Inside a robot's base, a plastic shelf behind the outer shell has to stand at a fixed height over a metal deck. This part is the support between them.

- Distance from the deck's top to the shelf's underside: 49 mm.
- Deck: 6 mm thick, with a 4.5 mm hole; an M4 x 14 screw comes up from below.
- Shelf: 3 mm ABS, with a 4.5 mm hole in line with the deck's; an M4 x 10 screw comes down from above.
- Worst load: a hand pushes the shell sideways with 100 N, and one support takes all of it at its top.
- Dry indoor air.
- Two in each robot, 300 a year.

Only the length and the two threads are given, so the part is a plain round bar: 6061-T6, 10 mm across, turned to 49 mm and tapped M4 in both ends.

The diameter leaves 3 mm of metal round each thread and a flat ring for the shelf to rest on. With 100 N at the top, the foot sees 4.9 Nm. The bored section has about 96 mm³, so the stress is 51 MPa, far below the alloy's yield.

The screws reach 8 mm and 7 mm into the ends. Threads 10 mm deep let both clamp before they bottom, and more than 20 mm of solid bar stays between the two drillings. Both ends have a 0.5 mm chamfer.

The part in build123d (millimetres):

```python
"""Short pillar."""

import math
from build123d import *

PITCH = {3: 0.5, 4: 0.7, 5: 0.8, 6: 1}
WALL = 3  # formed ABS shells
LEAD_IN = 0.5


def tan(degrees):
    return math.tan(math.radians(degrees))


CASTER_H = 68
PLATE_Z = CASTER_H
PLATE_T = 6
PLATE_TOP = PLATE_Z + PLATE_T
DECK_Z = 200
DECK_T = 6
DECK_TOP = DECK_Z + DECK_T
POST_L = DECK_Z - PLATE_TOP
STANDOFF_D, PILLAR_D = 16, 10
TAP_DEPTH = {4: 10, 6: 15}
SHEET_T = 2
DRUM_TOP = 366
SLOT_Z = 258
AXIS_Y = 52
TUBE = 30
STAY_Z = 318
STAY_D = 12
MOUNT_L = 25
LEAN_LOW = 12
CONSOLE_AT = Pos(0, -328, 310) * Rot(90 - LEAN_LOW, 0, 0)
LOW = Plane.XY
DISPLAY_T = 19
CARRIER_BACK = DISPLAY_T + SHEET_T
SOCKET_L = 48
SOCKET_DEPTH = 30


def on_console(face, depth, z):
    """How far up that face, at that depth behind it, the height z above the floor lies."""
    plane = Plane(CONSOLE_AT * face.offset(-depth).location)
    return (z - plane.origin.Z) / plane.y_dir.Z


def console_point(face, depth, up):
    """The robot's y and z of a point behind a face of the console."""
    p = (CONSOLE_AT * face.location * Pos(0, up, -depth)).position
    return p.Y, p.Z


COLUMN_FRONT = AXIS_Y - TUBE / 2


def console_y(depth, z):
    """The robot's y at that depth behind the lower face, and that height."""
    return console_point(LOW, depth, on_console(LOW, depth, z))[0]


SOCKET_Y, STAY_Y = console_y(CARRIER_BACK, STAY_Z) + SOCKET_L, COLUMN_FRONT - MOUNT_L
STAY_L = round(STAY_Y - SOCKET_Y + SOCKET_DEPTH - 4)


def tapped_end(m):
    """The outline of a blind tapped hole in the end at z = 0, from its point outward."""
    core, thread = (m - PITCH[m]) / 2, TAP_DEPTH[m]
    drilled = thread + 4 * PITCH[m]
    return [(0, drilled + core / tan(59)), (core, drilled), (core, thread), (m / 2, thread), (m / 2, 0)]


def rod(d, length, m):
    """A bar with a tapped hole in each end."""
    end = [*tapped_end(m), (d / 2 - LEAD_IN, 0), (d / 2, LEAD_IN)]
    return turned(end + [(r, length - z) for r, z in end[::-1]])


def turned(profile):
    """A solid of revolution about z, from its (radius, height) outline."""
    with BuildPart() as piece:
        with BuildSketch(Plane.XZ):
            Polygon(*profile, align=None)
        revolve(axis=Axis.Z)
    return piece.part


RODS = {"Stay": (STAY_D, STAY_L, 6), "Standoff": (STANDOFF_D, POST_L, 6),
        "Long pillar": (PILLAR_D, DRUM_TOP - WALL - DECK_TOP, 4), "Short pillar": (PILLAR_D, SLOT_Z - WALL - DECK_TOP, 4)}

result = rod(*RODS['Short pillar'])
```
